All power and control units of a small vehicle should be tested on the bench and fitted as one unit. This part carries them.

- It stands upright against two posts at ±120 mm from the middle. M4 screws come through the posts from behind, 480 and 620 mm above the floor.
- Room: ±150 mm wide, from 390 mm (batteries below) to 638 mm (deck above).
- Two motor drivers, 80 × 60 mm, M5 holes 92 mm apart; about 5 W of heat each.
- Fuse block, converter and voice module, up to 52 × 40 mm, M4 holes 64 mm apart.
- Two circuit boards, 130 × 70 and 140 × 76 mm, M3 holes 5 mm in from the edges.
- Motor leads leave downward. Fuses must be reached from the − side.
- Units weigh about 1 kg together. Once it is in place, only the front can be reached.
- 100 a year.

Heat and one-sided access decide this part. A flat sheet of 5052, 2 mm thick and left bare, carries the units and cools the drivers. Its back alone, 0.063 m², sheds 10 W at about 32 K above the air, taking 5 W/m²K, as bare aluminium hardly radiates.

It measures 270 × 234 mm and is laser-cut with all its holes, with no folds. They take self-clinching parts, so every unit is screwed on from the front: 6.4 mm for M5 nuts, 5.4 mm for M4 nuts and 4.2 mm for the boards' standoffs. Four of the M4 nuts receive the screws that come through the posts.

The drivers sit side by side at the bottom, centred 435 mm above the floor, nearest to the motor leads. The three small modules stand in a column on the − side, with the fuse block lowest, where a hand reaches them. The boards fill the rest, one above the other.

The model, in build123d:

```python
"""Electronics plate. The modules stand on z = 0; y is the height."""

from build123d import *

BRACKET_T = 2
CLINCH = {3: (4.2, 6.3, 1.5), 4: (5.4, 7.9, 2), 5: (6.4, 8.7, 2)}  # hole, body and height of a self-clinching nut
STANDOFF_D = 4.2
PILLAR_Y = 120
PLATE_W, PLATE_Z0, PLATE_Z1, PLATE_SCREW_Z = 270, 398, 632, (480, 620)
DRIVER_AT, DRIVER_PITCH = ((54, 435), (-54, 435)), 92
FUSES_AT, CONVERTER_AT, VOICE_AT, MODULE_PITCH = (-72, 495), (-72, 545), (-72, 600), 64
BOARD_HOLE_IN = 5
RELAY_AT, RELAY_SIZE = (40, 510), (130, 70)
CONTROLLER_AT, CONTROLLER_SIZE = (35, 590), (140, 76)
RISING = (Align.CENTER, Align.MIN)


def four(x, y):
    return [(x, y), (-x, y), (-x, -y), (x, -y)]


DRIVER_SCREWS = [(u + k * DRIVER_PITCH / 2, v) for u, v in DRIVER_AT for k in (-1, 1)]
MODULE_SCREWS = [(u + k * MODULE_PITCH / 2, v) for u, v in (FUSES_AT, CONVERTER_AT, VOICE_AT) for k in (-1, 1)]
PLATE_SCREWS = [(k * PILLAR_Y, z) for k in (-1, 1) for z in PLATE_SCREW_Z]


def board_holes(size):
    return four(size[0] / 2 - BOARD_HOLE_IN, size[1] / 2 - BOARD_HOLE_IN)


BOARD_SCREWS = [(u + x, v + y) for (u, v), size in ((RELAY_AT, RELAY_SIZE), (CONTROLLER_AT, CONTROLLER_SIZE)) for x, y in board_holes(size)]

with BuildPart() as plate:
    with BuildSketch():
        with Locations((0, PLATE_Z0)):
            RectangleRounded(PLATE_W, PLATE_Z1 - PLATE_Z0, 6, align=RISING)
        for places, d in ((DRIVER_SCREWS, CLINCH[5][0]), (MODULE_SCREWS + PLATE_SCREWS, CLINCH[4][0]), (BOARD_SCREWS, STANDOFF_D)):
            with Locations(*places):
                Circle(d / 2, mode=Mode.SUBTRACT)
    extrude(amount=-BRACKET_T)

result = plate.part
```
